- This part joins a robot's turning floor plate to the inner ring of its base bearing, and keeps the two concentric.
- Below: the ring's face, bore 20 mm, six M3 threads on a 14 mm radius.
- Above: the floor plate, 6 mm over that face, 4 mm thick, with a 20.2 mm bore and six 3.4 mm holes on the same radius.
- Around it: a fixed hole of 42 mm.
- Through it: cables of 7, 3 and 2.6 mm, in a bought bush that needs a 17 mm hole.
- It carries about 75 N of weight and 18 N m of tipping.
- Two a year, indoors.

Everything about this part is round, so it is turned from 6061 bar and its holes are drilled in a jig.

A flange 6 mm thick fills the gap. At 36 mm diameter it leaves 3 mm to the fixed hole and 2.3 mm of metal outside the screw holes. A pilot of 19.96 mm stands 3 mm proud on each face: one enters the bearing, the other the floor plate. The screws therefore only clamp and don't have to centre anything.

The 17 mm bore takes the cable bush and leaves 1.5 mm of wall in the pilots.

Six M3 screws pass through plate and flange into the bearing. Tipping pulls the worst one with about 2 × 18/(6 × 0.014) = 430 N, which is light for an M3.

The part in FreeCAD (millimetres):

```python
"""Swivel spacer. Its pilots centre the floor plate on the bearing."""

import FreeCAD as App
import Part
from FreeCAD import Vector

SWIVEL_BORE = 20
SWIVEL_B = 12
SWIVEL_INNER_R = 14
SWIVEL_Z = 28
SPACER_D = 36
CABLE_BORE = 17
FLOOR_Z = 46
CLEAR = {2.2: 2.5, 2.5: 2.9, 2.9: 3.4, 3: 3.4, 4: 4.5, 5: 5.5, 6: 6.6}
Z = Vector(0, 0, 1)


def lathe(*corners):
    """An outline of (radius, z), revolved about z."""
    points = [Vector(r, 0, z) for r, z in corners]
    face = Part.Face(Part.makePolygon(points + points[:1]))
    return face.revolve(Vector(0, 0, 0), Z, 360)


SPACER_H, SPACER_PILOT = FLOOR_Z - SWIVEL_Z - SWIVEL_B, 3


def spacer_outline():
    pilot = SWIVEL_BORE / 2 - 0.02
    half = [(pilot - 0.4, -SPACER_PILOT), (pilot, 0.4 - SPACER_PILOT), (pilot, 0), (SPACER_D / 2, 0)]
    return half + [(r, SPACER_H - z) for r, z in half[::-1]]


def turned_ring(corners, bore):
    return lathe((bore / 2, corners[0][1]), *corners, (bore / 2, corners[-1][1]))


spacer = turned_ring(spacer_outline(), CABLE_BORE)
hole = Part.makeCylinder(CLEAR[3] / 2, SPACER_H, Vector(SWIVEL_INNER_R, 0, 0))
spacer = spacer.cut([hole.rotated(Vector(0, 0, 0), Z, 60 * i) for i in range(6)])

result = spacer
Part.show(result)
```
